A breaker's sprung cradle has to be held by a latch that a light touch can release. This part is that latch. All positions are from its pivot; forward is toward the cradle.

The pivot is a 3 mm pin, 30 mm long, that turns in 3.1 mm bores in two plates 25.4 mm apart. The cradle's nose is a cross bar, flat over 13.2 mm. Its rear face is 4 mm forward, its top 4 mm up and its underside 1.5 mm down. It pushes up with 43 N.

Behind, a trip bar's catch supports the latch from below, 4 mm up and 15.5 to 16.5 mm back. When the catch goes, the latch may turn 15° and must free the nose. A 5 mm spring pressing down 12 mm back then keeps it open.

To reset, the nose comes down 1.9 mm below its latched place. It must turn the latch shut by itself and lift the rear end 2 mm clear of the catch. The faces slide under load, greased. Quantity: 3,000 a year.

The latch is a lever with a short front and a long tail, so 43 N at the nose becomes 43 × 4 / 16 = about 11 N on the catch.

It is a channel of 1.5 mm sheet, 13 mm wide, whose two sides take the pin in reamed holes. The web runs on as a tongue 7 mm wide, which is the flat between the bends. In front it overlaps the nose by 1 mm. After a 15° turn its edge has drawn back 1.2 mm, so the nose is free. The tail sees 11 × 11.5 / (7 × 1.5² / 6) = 48 MPa.

The sides end in two jaws below the nose, with 1.4 mm of gap. On a reset the nose lands on them and turns the claw about 8° past shut, which lifts the tail by 2 mm.

DC01 is easy to cut and bend but would wear at the latching edges. The web is therefore case-hardened 0.2 mm deep to 56 HRC, and the part is phosphated, which holds the grease.

CAD program (CadQuery, mm):

```python
"""Latch claw. A channel whose web holds the cradle's nose down. On a reset the nose bears on the two jaws and turns it shut."""

import cadquery as cq

THIN = 1.5
NOSE_Y = -28
CRADLE_NOSE = (53.5, 59)
ARM_PIN_D = 3
ARM_PIN_SEAT = ARM_PIN_D - 0.02
CLAW_AT = (-32, 55)
CLAW_HALF = 6.5
CLAW_EYE = 4.5
CLAW_BITE = 1
CLAW_MOUTH = 1.4
TRIP_AT = (-48, 42)
TRIP_BITE = 1

web, eye = CRADLE_NOSE[1] - CLAW_AT[1] + THIN / 2, CLAW_EYE
lip, tail, jaw = NOSE_Y + CLAW_BITE - CLAW_AT[0], TRIP_AT[0] - TRIP_BITE / 2 - CLAW_AT[0], CRADLE_NOSE[0] - CLAW_MOUTH - CLAW_AT[1]
throat, flat = lip - CLAW_BITE - 0.8, CLAW_HALF - 2 * THIN


def bar(half, height, radius):
    """A bar along y that stands on the foot of the channel, with its two upper edges rounded."""
    return (
        cq.Workplane("XY", origin=(0, -eye, jaw - 3))
        .box(2 * half, eye + lip + 1, height, centered=(True, False, False))
        .edges("|Y and >Z")
        .fillet(radius)
    )


height = web + THIN / 2 - (jaw - 3)
channel = bar(CLAW_HALF, height, 2 * THIN).cut(bar(CLAW_HALF - THIN, height - THIN, THIN))

# the side view of the cheeks, with the jaws at the lip
cheeks = (
    cq.Workplane("YZ")
    .polyline([
        (-eye, web + THIN),
        (-eye, jaw - 3),
        (lip, jaw - 3),
        (lip, jaw),
        (throat, jaw),
        (throat, 0),
        (throat - 1.2, web + THIN),
    ])
    .close()
    .extrude(CLAW_HALF, both=True)
    .edges("|X and <Z").edges("<Y").fillet(3)
    .edges("|X and <Z").edges(">Y").fillet(2)
)

plate = cq.Workplane("XY", origin=(0, tail, web - THIN / 2)).box(
    2 * flat, lip - tail, THIN, centered=(True, False, False)
)
pin = cq.Workplane("YZ").circle(ARM_PIN_SEAT / 2).extrude(CLAW_HALF, both=True)

result = channel.intersect(cheeks).union(plate).cut(pin)
```
